A servo motor bends a robot's wrist through a pair of spur gears. Design the motor's gear. Distances count from the motor's mounting face, along its shaft.

- Wheel: 53 teeth, module 1, 12 mm wide, from 52 to 64 mm, with its axis 35.5 mm from the motor's.
- Motor shaft: 14 mm diameter, from an 18 mm shoulder at 4 mm, which locates the gear, to its end at 30 mm, with a 5 mm key.
- A fixed housing round the shaft line has a 37 mm bore from 3.5 to 43 mm, in which a bearing can sit.
- Torque: 5.1 N m at peak, both ways. Speed: up to 4800 rpm.
- The gear must come off the shaft for service.
- Runs in grease. 300 a year.

Centre distance and wheel leave 18 teeth. Their root circle is 15.5 mm, so a 14 mm bore would leave 0.75 mm of metal and no room for a key. The teeth therefore stand ahead of the shaft, on a solid neck, and only the hub behind is bored.

That puts the tooth force, 5.1 / 0.009 = 567 N, well beyond the shaft's end. A 25 mm journal between neck and hub takes a 25 x 37 x 7 mm ball bearing in the housing, so the motor's shaft is spared most of the bending. The neck is 15 mm thick, just under the root circle, so the hob can run out over it. It sees about 38 MPa in bending where it meets the journal.

The hub is 28 mm outside. Its key slot is open to the rear, and an M4 set screw holds it on the shaft. The teeth are 13 mm wide, 1 mm more than the wheel's, to allow for axial error. All of that lies at the free end, so it helps only if the wheel sits too far from the motor; each 0.1 mm the other way costs 0.8% of the contact width, which is harmless. The steel is 16MnCr5, turned, hobbed and case-hardened; the journal and the bore are then ground to size, as hardening distorts them.

The model, in CadQuery:

```python
"""The motor's gear. z = 0 is the free end of the teeth, 65 mm from the motor's mounting face, and z rises toward the motor."""

import math
import cadquery as cq

BACKLASH, LEAST_BACKLASH = 0.04, 0.07  # off each gear's teeth: a share of the module, and in mm
KEY = {14: (5, 2.3), 17: (5, 2.3), 22: (6, 2.8), 25: (8, 3.3)}  # DIN 6885, by shaft: width, depth in the hub
DRILL_POINT = 140

MOTOR_SHAFT = 14
MODULE, TEETH, FACE = 1, 18, 13
TIP_D = MODULE * (TEETH + 2)
WRIST_PINION_LENGTH = 25
SPACER_T = 36
B6805 = (25, 37, 7)


def polar(r, angle):
    return r * math.cos(math.radians(angle)), r * math.sin(math.radians(angle))


def flank(module, teeth, tip, backlash, root=1.25, nose=0.35):
    """One side of a 20 degree tooth gap about +x, as the hob's rack generates it: points of the root fillet and of the involute."""
    r, angle, rho = module * teeth / 2, math.radians(20), nose * module
    deep = root * module - rho
    centre = math.pi * module / 4 + backlash / 2 - deep * math.tan(angle) - rho / math.cos(angle)

    def generated(x, y, normal):
        slide = -y / math.tan(normal)
        return polar(math.hypot(slide, r + y), math.degrees((x - slide) / r + math.atan2(slide, r + y)))

    fillet_points = [generated(centre + rho * math.cos(a), -deep - rho * math.sin(a), a) for a in (math.radians(v) for v in (90, 60, 42, 29, 20))]
    low = -deep - rho * math.sin(angle)
    high = math.sin(angle) * (math.sqrt((r + tip * module) ** 2 - (r * math.cos(angle)) ** 2) - r * math.sin(angle))
    heights = [low + (high - low) * k / 5 for k in range(6)]
    return fillet_points, [generated(math.pi * module / 4 + backlash / 2 + y * math.tan(angle), y, angle) for y in heights]


def tooth_gap():
    root, involute = flank(MODULE, TEETH, 1.2, max(BACKLASH * MODULE, LEAST_BACKLASH))
    other = lambda points: [(x, -y) for x, y in reversed(points)]
    return (
        cq.Workplane("XY")
        .moveTo(*root[0])
        .spline(root[1:], includeCurrent=True)
        .spline(involute[1:], includeCurrent=True)
        .lineTo(*other(involute)[0])
        .spline(other(involute)[1:], includeCurrent=True)
        .spline(other(root)[1:], includeCurrent=True)
        .close()
        .extrude(FACE)
    )


PINION_5_NECK, PINION_5_JOURNAL, PINION_5_HUB_D = 15, 27.5, 28
PINION_5_HUB, PINION_5_LENGTH = PINION_5_JOURNAL + B6805[2], WRIST_PINION_LENGTH + SPACER_T
CHAMFER = 0.3

tip_r, neck_r, journal_r, hub_r = TIP_D / 2, PINION_5_NECK / 2, (B6805[0] + 0.01) / 2, PINION_5_HUB_D / 2
gear = (
    cq.Workplane("XZ")
    .polyline([
        (0, 0),
        (tip_r - CHAMFER, 0),
        (tip_r, CHAMFER),
        (tip_r, FACE),
        (neck_r, FACE),
        (neck_r, PINION_5_JOURNAL),
        (journal_r - CHAMFER, PINION_5_JOURNAL),
        (journal_r, PINION_5_JOURNAL + CHAMFER),
        (journal_r, PINION_5_HUB),
        (hub_r - CHAMFER, PINION_5_HUB),
        (hub_r, PINION_5_HUB + CHAMFER),
        (hub_r, PINION_5_LENGTH - CHAMFER),
        (hub_r - CHAMFER, PINION_5_LENGTH),
        (0, PINION_5_LENGTH),
    ])
    .close()
    .revolve(360, (0, 0, 0), (0, 1, 0))
)

# bore: reamed to the hub's end, the drill runs on 1.5 mm and its point
bore_r, drill_r = MOTOR_SHAFT / 2, (MOTOR_SHAFT - 0.5) / 2
drill_end = PINION_5_HUB - 1.5
bore = (
    cq.Workplane("XZ")
    .polyline([
        (0, PINION_5_LENGTH),
        (bore_r, PINION_5_LENGTH),
        (bore_r, PINION_5_HUB),
        (drill_r, PINION_5_HUB),
        (drill_r, drill_end),
        (0, drill_end - drill_r / math.tan(math.radians(DRILL_POINT / 2))),
    ])
    .close()
    .revolve(360, (0, 0, 0), (0, 1, 0))
)

screw_z = PINION_5_LENGTH - 10
key_slot = (
    cq.Workplane("YZ", origin=(5, 0, screw_z))
    .rect(KEY[MOTOR_SHAFT][0], 2 * (screw_z - PINION_5_HUB))
    .extrude(hub_r - 5 + 1)
    .edges("|X")
    .fillet(2)
)

set_screw_thread = (
    cq.Workplane("XZ", origin=(0, hub_r, screw_z))
    .circle(4 / 2)
    .extrude((PINION_5_HUB_D - MOTOR_SHAFT) / 2 + 1)
)

gear = gear.cut(bore).cut(key_slot).cut(set_screw_thread)

gap = tooth_gap()
for k in range(TEETH):
    gear = gear.cut(gap.rotate((0, 0, 0), (0, 0, 1), 360 * k / TEETH))

result = gear
```
